- Purpose: keep two curved carbon leaves apart where they are clamped together in a prosthetic ankle.
- Measured from the leaves' common axis: outer leaf's inside at radius 31.5 mm, inner leaf's outside at 30.5 mm. Both are 40 mm wide.
- Both leaves end 83° behind straight down. Forward they run on as free springs.
- Two sleeves, 9.8 mm across, pass through at x ±9.5, 35° behind straight down.
- The clamp covers 40° to each side of the sleeves, is 38 mm wide and presses with about 31 kN.
- Outside the outer leaf a metal shim 33 mm wide takes that force. It is firmly backed only from 21.5° ahead of the sleeves to 18.5° behind them.
- Past the clamp the leaves slide on the spacer by up to 0.1 mm a step, without grease.
- A link 6 mm wide dips into the rear end on the centre plane.
- Water and grit reach it. Yearly need: 1,500.

The leaves fix the thickness at 1 mm. What remains open is the material and how far the strip runs forward.

It must take clamp pressure and rub dry against carbon. Cotton-phenolic laminate with graphite does both, and being non-metallic it starts no corrosion at the carbon. The patch between the clamp and the backed part of the shim is about 21.6 × 33 mm less two holes. Counting no spread through the leaves, 31,000 / 556 = 56 MPa, under a third of the 200 MPa or so that it bears flatwise.

The strip is cut flat with its holes and formed hot to the curve. This takes a post-forming grade of the laminate, as the ordinary cured sheet may crack or spring back. It runs 29° ahead of straight down, about 13 mm past the clamp's front edge. The leaves therefore part over a sliding support, not at the clamp's edge.

Two 10 mm holes fit the sleeves, which also hold it in place without glue. A half-round notch 10.5 mm wide at the rear end clears the link.

CAD program (CadQuery, mm):

```python
"""Lower spacer."""

import math
import cadquery as cq

SADDLE_ANGLE = 35  # the saddle bolts lie so far behind the leg's axis
C_WIDTH = 40
C_OUTER = 35.5
OUTER_LEAF, LEAF_GAP = 4, 1
GAP_OUTER = C_OUTER - OUTER_LEAF
GAP_INNER = GAP_OUTER - LEAF_GAP
C_LOW_END = -7
LOWER_SPACER_END = -119
RING_NOTCH = 10.5  # the control ring dips into this notch in the lower end at heel strike
SADDLE_BOLT_X = 9.5
SLEEVE_HOLE = 10
BOLT_FACE = 51.5


def polar(r, angle):
    return (r * math.cos(math.radians(angle)), r * math.sin(math.radians(angle)))


def arc_band(inner, outer, start, end):
    """A strip round the ankle axis, in the side view."""
    middle = (start + end) / 2
    return (
        cq.Workplane("YZ", origin=(-C_WIDTH / 2, 0, 0))
        .moveTo(*polar(inner, start))
        .threePointArc(polar(inner, middle), polar(inner, end))
        .lineTo(*polar(outer, end))
        .threePointArc(polar(outer, middle), polar(outer, start))
        .close()
        .extrude(C_WIDTH)
    )


def bolt_holes(angle, places, d):
    """Holes that leave the ankle axis at an angle in the side view."""
    plane = cq.Plane(origin=(0, 0, 0), xDir=(1, 0, 0), normal=(0, *polar(1, angle)))
    return (
        cq.Workplane(plane)
        .pushPoints([(x, 0) for x in places])
        .circle(d / 2)
        .extrude(BOLT_FACE + 5)
    )


result = (
    arc_band(GAP_INNER, GAP_OUTER, LOWER_SPACER_END, C_LOW_END)
    .cut(bolt_holes(SADDLE_ANGLE - 90, [-SADDLE_BOLT_X, SADDLE_BOLT_X], SLEEVE_HOLE))
    .cut(bolt_holes(C_LOW_END, [0], RING_NOTCH))
)
```
